The arm of a bomb disposal robot swings on two pivots at the rear of the hull. This part holds one pivot pin above the hull's beam.

Measured from the pivot's axis:
- The beam's flat face lies 50 mm below. It has M10 threads 32 mm fore and aft, and 6 mm dowels 14 mm fore and aft that stand 10 mm proud, all under the middle of the arm's foot.
- The arm's foot is 25 mm thick with an eye of 20 mm radius. A bush flange, 32 mm across and 3 mm thick, may stand on each side of it, with 0.2 mm of play per side.
- The pin is 19.96 mm in diameter and 48 mm long under a 45 mm flange, which is held by two M5 × 12 screws, 17 mm either side of the axis; the flange is 4 mm thick.
- Load: up to 3 kN, mostly upward and to the rear.
- The arm swings from about 20° to 115° above the beam's face.
- Outdoors; 40 a year.

The pin needs support on both sides of the foot, so this is a fork, milled from 6061-T6 and anodised. Both eyes are reamed in one set-up, which keeps them in line.

The gap is 25 + 2 × 3 + 2 × 0.2 = 31.4 mm. An outside width of 48 mm, the pin's length, leaves cheeks of 8.3 mm. At 3 kN the bearing pressure is 3,000 / (20 × 16.6) = 9 MPa. The M5 screws thread into one cheek. An eye radius of 24 mm leaves 4.5 mm of metal on each side of those threads.

The sides run straight from the eye to an 86 mm long base. The base is 12 mm thick, so the dowels enter it by 10 mm and take the push to the rear, while the M10 screws hold it down. Their 16 mm heads sit inside the gap, clear of the swinging foot.

CAD program (build123d, mm):

```python
"""Shoulder clevis. The pivot is the z axis."""

import math
from build123d import *

SIDES = (-1, 1)  # both ways along x, which runs fore and aft
CLEAR = {3: 3.4, 4: 4.5, 5: 5.5, 6: 6.6, 8: 9, 10: 11}  # ISO 273 medium holes
LEAD_IN = 0.5
SHOULDER_Z = 50
CHORD_W = 25
EYE_R = 24
PIVOT_D = 20
PIVOT_L = 48
PIVOT_SCREW_X = 17
BUSH_FLANGE_T = 3
END_PLAY = 0.2
CLEVIS_L, CLEVIS_BASE, CLEVIS_SCREW_X = 86, 12, 32
CLEVIS_DOWEL_X, CLEVIS_DOWEL = 14, (6, 20)
CLEVIS_GAP = CHORD_W + 2 * (BUSH_FLANGE_T + END_PLAY)
DOWN = (Align.CENTER, Align.CENTER, Align.MAX)
X = Vector(1, 0, 0)
Y = Vector(0, 1, 0)


def facing(x, y, z, out, along=None):
    """A place whose z points out of a face."""
    return Plane((x, y, z), x_dir=along or (Y if abs(Vector(out).X) > 0.9 else X), z_dir=out).location


def drilled(d, depth):
    Cylinder(d / 2, depth, align=DOWN, mode=Mode.SUBTRACT)


def block(xs, ys, zs, mode=Mode.ADD):
    add(Solid.make_box(xs[1] - xs[0], ys[1] - ys[0], zs[1] - zs[0], Plane((xs[0], ys[0], zs[0]))), mode=mode)


def outline(corners, plane=Plane.XY):
    """A face through corners (x, y) or rounded corners (x, y, radius)."""
    if sum(a[0] * b[1] - a[1] * b[0] for a, b in zip(corners, corners[1:] + corners[:1])) < 0:
        corners = corners[::-1]
    with BuildSketch(plane, mode=Mode.PRIVATE) as face:
        Polygon(*[c[:2] for c in corners], align=None)
        for c in corners:
            if len(c) == 3:
                fillet(face.vertices().sort_by_distance((c[0], c[1], 0))[0], c[2])
    return face.sketch


def tangent(centre, r, to, side):
    """Where a line from a point touches a circle."""
    run = Vector(to) - Vector(centre)
    spot = Vector(centre) + (run.normalized() * r).rotate(Axis.Z, side * math.degrees(math.acos(r / run.length)))
    return spot.X, spot.Y


base, corners = CLEVIS_BASE - SHOULDER_Z, [(s * CLEVIS_L / 2, CLEVIS_BASE - SHOULDER_Z) for s in SIDES]
with BuildPart() as clevis:
    with BuildSketch():
        Circle(EYE_R)
        add(outline([tangent((0, 0), EYE_R, corners[0], -1), corners[0], (-CLEVIS_L / 2, -SHOULDER_Z), (CLEVIS_L / 2, -SHOULDER_Z), corners[1], tangent((0, 0), EYE_R, corners[1], 1)]))
        Circle(PIVOT_D / 2, mode=Mode.SUBTRACT)
    extrude(amount=PIVOT_L / 2, both=True)
    chamfer([e for e in clevis.edges().group_by(Axis.Z)[-1] if e.is_closed], LEAD_IN)
    block((-CLEVIS_L, CLEVIS_L), (base, 2 * EYE_R), (-CLEVIS_GAP / 2, CLEVIS_GAP / 2), Mode.SUBTRACT)
    with Locations(*[(s * PIVOT_SCREW_X, 0, PIVOT_L / 2) for s in SIDES]):
        drilled(5, PIVOT_L / 2)
    with Locations(*[facing(s * CLEVIS_SCREW_X, base, 0, Y) for s in SIDES]):
        drilled(CLEAR[10], CLEVIS_BASE)
    with Locations(*[facing(s * CLEVIS_DOWEL_X, base, 0, Y) for s in SIDES]):
        drilled(CLEVIS_DOWEL[0], CLEVIS_BASE)

result = clevis.part
```
